- Upright stiffener for the front and back walls of a switchgear gas tank. The walls are 2.5 mm stainless 304.
- Two stand inside the front wall, 397 mm apart. Two stand outside the back wall, opposite them.
- Heights count from the tank's inner floor; the roof lies at 723 mm.
- Round stays of 12 mm tie the inner ribs to the back wall at 277.5 and 507.5 mm.
- Horizontal ribs, 18 mm deep, end on the inner ribs' flanks at 502.5 mm. A roof rib ends on each inner rib's face and hangs down to 698 mm.
- Gas pushes with 38 kPa. An inner rib carries a strip of wall about 394 mm wide.
- Inside, a live busbar passes 66.5 mm from the wall and needs 45 mm of gas to earthed metal. Behind the tank, 20 mm are free.
- -25 to 40 °C indoors; 4,000 a year.

The rib has to stop a thin wall from bending, in little depth. I fold a channel from the same 2.5 mm 304 as the tank. It welds to the wall without a change of metal and needs no special tool.

The channel's open side lies on the wall, so the two form a closed box. The strip loads it with 0.038 × 394 = 15 N/mm. Over the longest free length of 278 mm this gives 15 × 278²/8 = 145 N m. With 50 mm of wall the box has a section modulus of about 2,000 mm³, so the stress is about 73 MPa, well below yield.

The bare face is too weak where the stays pull. Each lower stay holds 15 × (278 + 230) / 2 = 3,800 N on the middle of a 2.5 mm sheet between two flanks; this would bend the sheet at the flanks with about 3,800 / 2.5² = 610 MPa, and 304 yields at about 210 MPa. So I ask the stays' designer for a plate of 304 under each stay, 8 mm thick, 40 mm across the rib and 50 mm along it, welded all round: the plate itself then sees 3,800 × 40 / 4 / (50 × 8² / 6) = 71 MPa. The back wall needs the same plate at the stay's other end, as the outer rib holds it only along the flanks, and each stay becomes 16 mm shorter. Once the back wall is on, nobody can weld inside: this plate goes onto the stay first, and a laser then welds it through the wall along its edges, before the outer rib covers the place. The plates on the inner ribs are welded on while the tank is still empty. All the plates are pieces of their own: the outer ribs are the same part as the inner ones, and with 8 mm more they would stand 26 mm out, where 20 mm are free. The tank's model still lacks all these plates, and no tank may be made before they are in it.

The rib is 50 mm wide and 18 mm deep. That leaves 48.5 mm of gas to the busbar, which faces bends of 5 mm outside radius and no sharp edge. The busbar passes 150 mm below the lowest plates, so they do not narrow this gap.

The length of 700 mm leaves 11.5 mm at each end, clear of the tank's folds. The roof rib still meets 13.5 mm of its face.

CAD program (OpenSCAD, mm):

```openscad
// Long rib, drawn lying down. x runs along it from its middle, which stands
// 361.5 mm above the tank's inner floor; z = 0 lies on the wall.

$fn = 96;

TANK_T = 2.5;
RIB_W = 50;
RIB_H = 18;
LONG_RIB = 700;
eps = 0.01;

// An area from y = low up to y = high, with its top corners rounded.
module outline(wide, high, radius, low = 0) {
    hull() {
        translate([-wide / 2, low])
            square([wide, high - radius - low]);
        for (side = [-1, 1])
            translate([side * (wide / 2 - radius), high - radius])
                circle(r = radius);
    }
}

// The section of a folded sheet with inside radius t.
module folded(wide, high, t) {
    difference() {
        outline(wide, high, 2 * t);
        outline(wide - 2 * t, high - t, t, low = -eps);
    }
}

// Extrudes a sketch in (y, z).
module along_x(x0, x1) {
    translate([x0, 0, 0])
        rotate([90, 0, 90])
            linear_extrude(height = x1 - x0)
                children();
}

length = LONG_RIB;
wide = RIB_W;
high = RIB_H;
t = TANK_T;

along_x(-length / 2, length / 2)
    folded(wide, high, t);
```
